A hub motor's lead leaves its axle close to a warehouse floor and must not sag onto it. Design the support that goes with the motor as it moves 12 mm up and down.

Datum: the motor's axis, 85 mm above the floor, at the inboard face of the block that clamps the axle; x points outboard, y along travel. The block's face reaches from y = -50 to 50 and from z = -0.5 to -47, with two M4 threads at y = ±24, z = -21. The 7 mm lead comes out at the datum, runs inboard and turns up at x = -71 through the chassis. Its spare length lies flat beside it, up to 100 mm across.

The only load is the lead. Dust and litter pass below. Quantity: 1,200 a year.

The lead's underside is at z = -3.5, so I put the tray's top face at -5.5. That leaves 2 mm of air and keeps the underside 78 mm above the floor.

The tray reaches 76 mm inboard, just past the place where the lead turns up. It is 110 mm wide outside, 107 inside, for the spare length. Lips along both sides rise to z = 5 and keep the lead from sliding off.

A flange 90 mm wide turns down against the block and takes two M4 screws. It ends at z = -27.5, well above the block's lower edge, so it never becomes the lowest point.

With so little load, 1.5 mm DC01 is enough. One laser-cut blank with three bends makes it. The side lips start 7 mm from the block, so their bends don't run into the flange's. Powder coat keeps off rust.

The part in CadQuery (millimetres):

```python
"""Cable tray. It keeps the motor's lead off the floor. x = 0 is the axle cap's inboard face, z = 0 the motor's axis."""

import cadquery as cq

TRAY_L, TRAY_W, TRAY_DROP, TRAY_T, TRAY_LIP = 76, 110, 7, 1.5, 12
TRAY_FLANGE, TRAY_HOLE_Y, TRAY_HOLE_Z = (90, 22), 24, -21
CLEAR = {3: 3.4, 4: 4.5, 5: 5.5, 6: 6.6, 8: 9}  # ISO 273 clearance holes
SIDES = (1, -1)
BEND = 2  # inside radius of the folds


top, clear = TRAY_T - TRAY_DROP, 2 * (BEND + TRAY_T)

# Floor with a lip along each side
trough = (
    cq.Workplane("XY", origin=(-TRAY_L, 0, top))
    .box(TRAY_L - clear, TRAY_W - 2 * TRAY_T, TRAY_LIP - TRAY_T, centered=(False, True, False))
    .edges("|X and <Z")
    .fillet(BEND)
)
tray = (
    cq.Workplane("XY", origin=(-TRAY_L, 0, -TRAY_DROP))
    .box(TRAY_L - clear, TRAY_W, TRAY_LIP, centered=(False, True, False))
    .edges("|X and <Z")
    .fillet(BEND + TRAY_T)
    .cut(trough)
)

# Flange folded down against the axle cap
inside = (
    cq.Workplane("XY", origin=(-2 * clear, 0, top - TRAY_FLANGE[1]))
    .box(2 * clear - TRAY_T, TRAY_FLANGE[0], TRAY_FLANGE[1] - TRAY_T, centered=(False, True, False))
    .edges("|Y and >X and >Z")
    .fillet(BEND)
)
flange = (
    cq.Workplane("XY", origin=(-2 * clear, 0, top - TRAY_FLANGE[1]))
    .box(2 * clear, TRAY_FLANGE[0], TRAY_FLANGE[1], centered=(False, True, False))
    .edges("|Y and >X and >Z")
    .fillet(BEND + TRAY_T)
    .cut(inside)
)

holes = (
    cq.Workplane("YZ")
    .pushPoints([(s * TRAY_HOLE_Y, TRAY_HOLE_Z) for s in SIDES])
    .circle(CLEAR[4] / 2)
    .extrude(-TRAY_T)
)

result = tray.union(flange).cut(holes)
```
